- Lid for a low electronics bay, near an infant's back, that holds one control board.
- Frame: x from the machine's middle, y rearward.
- Supports: four posts with M3 threads at x = −77 and 99, y = 259 and 301, all of one height.
- Control board: 150 × 54 mm, centred at (11, 282), 28 mm below the lid. It makes little heat but has no fan. Its reset button, at (−1, 295), is pressed with a pin while the lid is on.
- Keep clear of a strap whose edge is at x = −92.5, and of a second strap in front of the main box, at y = 314.8.
- The lid should not reach in front of y = 240 or beyond x = 120.
- Ten a year, wiped clean.

A flat lid on four posts of equal height needs no bends, so it is laser-cut from 3 mm acrylic, which is smooth to wipe.

It measures 202 × 63 mm, from x = −90 to 112 and y = 248 to 311. That covers the whole board and stops 2.5 mm short of the side strap and 3.8 mm short of the one behind. The corners are rounded to 12 mm, because an infant may touch them. Each 3.4 mm screw hole keeps its centre at least 10 mm from the edge, so that the brittle sheet isn't split there.

Warm air leaves through four slots of 36 × 3 mm over the board. No slot is narrower than the sheet is thick, which keeps the laser's cut clean, and 3 mm is too little for a finger. At a pitch of 6, the bars between them are 3 mm as well.

A 5 mm hole over the reset button lets a pin through.

The model, in CadQuery:

```python
"""Porch roof."""

import cadquery as cq

DECK_T = 3
PORCH_X, PORCH_W, PORCH_FRONT, PORCH_BACK = 11, 202, 248, 311
RESET_HOLE = (-1, 295)
GRILLE_AT, GRILLE_SLOT, GRILLE_PITCH, GRILLE_SLOTS = (-35, 294), (36, 3), 6, 4  # over the control board; no slot is narrower than the sheet is thick
PORCH_POSTS = [(PORCH_X + x, y) for x in (-88, 88) for y in (259, 301)]
CLEAR = {2.5: 2.9, 3: 3.4, 4: 4.5, 5: 5.5}  # ISO 273 medium

roof = (
    cq.Workplane("XY")
    .center(PORCH_X, (PORCH_FRONT + PORCH_BACK) / 2)
    .rect(PORCH_W, PORCH_BACK - PORCH_FRONT)
    .extrude(DECK_T)
    .edges("|Z")
    .fillet(12)
)
roof = (
    roof.faces(">Z")
    .workplane(origin=(0, 0, DECK_T))
    .pushPoints(PORCH_POSTS)
    .hole(CLEAR[3])
    .pushPoints([RESET_HOLE])
    .hole(5)
    .center(*GRILLE_AT)
    .rarray(GRILLE_PITCH, GRILLE_PITCH, 1, GRILLE_SLOTS)
    .slot2D(*GRILLE_SLOT)
    .cutThruAll()
)

result = roof
```
